The melt in a print head pushes its screw upward, with 0.9 kN at work and 5.3 kN if the nozzle blocks. This part passes that push from a thrust bearing to the head's nylon frame and carries the screw's gear motor. From the frame's top face as zero, the frame has a Ø50 seat 8 mm deep and eight M4 inserts on Ø70. The bearing, Ø42 outside, stands on the turning spindle from +1 to +12 mm; above it the spindle is Ø24. The gearbox, a Ø70 flange, lands at +26 mm with a Ø40 pilot 2.7 mm high and four M4 bolts on Ø52. It reacts up to 40 N m. Yearly need: 120.

Frame, bearing and gearbox must share one axis, so I turn their seats in one piece of 6061.

The push lands on a shoulder above the bearing. It is 11 mm thick, which puts only 5,300 / (π × 43 × 11) = 3.6 MPa of shear in it. From there it goes into a Ø82 flange, 12 mm thick, and through eight M4 screws into the frame. Each insert then bears about 0.66 kN even with a blocked nozzle.

The bearing has 0.5 mm of play all round in its Ø43 bore, because it takes thrust only and must not fight the spindle for its centre. A Ø27 hole lets the spindle through. The upper part is Ø62, so the flange screws' heads just clear it, and they sit below the wider gearbox. A Ø49.96 pilot goes 7.5 mm into the frame's seat.

CAD program (OpenSCAD, mm):

```openscad
// Bearing housing. The frame's top face, zero in the brief, lies at z = 88 here.

$fn = 192;
eps = 0.01;

// M4 screws
PITCH = 0.7;
CLEAR = 4.5;
TAP = 4;

PILOT_PLAY = 0.04;
FRAME_Z = [-86, 88];
HOUSING_PCD = 70;
GEARBOX_PCD = 52;
HOUSING_ANGLES = [0 : 45 : 315]; // these screws bear the melt's push on the screw: 0.9 kN at work, 5.3 kN on a blocked nozzle
GEARBOX_ANGLES = [45 : 90 : 315];
HOUSING_PILOT = 50;
HOUSING_BOTTOM = 80.5;
HOUSING_TOP = 114;
FLANGE_D = 82;
FLANGE_TOP = 100;
NECK_D = 62;
BEARING_D = 43;
BORE_D = 27;
RECESS_D = 40;
RECESS_DEPTH = 3;
TAP_DEPTH = 10;
CHAMFER = 0.5;

// The turned body, with its outer corners chamfered
module bearing_housing() {
    c = CHAMFER;
    pilot = (HOUSING_PILOT - PILOT_PLAY) / 2;
    flange = FLANGE_D / 2;
    neck = NECK_D / 2;
    bearing = BEARING_D / 2;
    bore = BORE_D / 2;
    recess = RECESS_D / 2;
    recess_z = HOUSING_TOP - RECESS_DEPTH;

    rotate_extrude()
        polygon([
            // outside, upwards
            [pilot - c, HOUSING_BOTTOM], [pilot, HOUSING_BOTTOM + c],
            [pilot, FRAME_Z[1]],
            [flange - c, FRAME_Z[1]], [flange, FRAME_Z[1] + c],
            [flange, FLANGE_TOP - c], [flange - c, FLANGE_TOP],
            [neck, FLANGE_TOP],
            [neck, HOUSING_TOP - c], [neck - c, HOUSING_TOP],
            // inside, downwards
            [recess + c, HOUSING_TOP], [recess, HOUSING_TOP - c],
            [recess, recess_z],
            [bore + c, recess_z], [bore, recess_z - c],
            [bore, FLANGE_TOP + c], [bore + c, FLANGE_TOP],
            [bearing, FLANGE_TOP],
            [bearing, HOUSING_BOTTOM + c], [bearing + c, HOUSING_BOTTOM]
        ]);
}

// Copies on a pitch circle at a height
module on_circle(pcd, angles, z) {
    for (angle = angles)
        rotate([0, 0, angle])
            translate([pcd / 2, 0, z])
                children();
}

// A hole down from z = 0
module hole(d, depth, below = 0) {
    translate([0, 0, -depth - below])
        cylinder(d = d, h = depth + below + eps);
}

// A tapped hole, with its core drilled three pitches deeper
module tapped(d, pitch, depth) {
    hole(d, depth);
    hole(d - pitch, depth + 3 * pitch);
}

difference() {
    bearing_housing();

    // Flange holes
    on_circle(HOUSING_PCD, HOUSING_ANGLES, FLANGE_TOP)
        hole(CLEAR, FLANGE_TOP - FRAME_Z[1], eps);

    // Gearbox holes
    on_circle(GEARBOX_PCD, GEARBOX_ANGLES, HOUSING_TOP)
        tapped(TAP, PITCH, TAP_DEPTH);
}
```
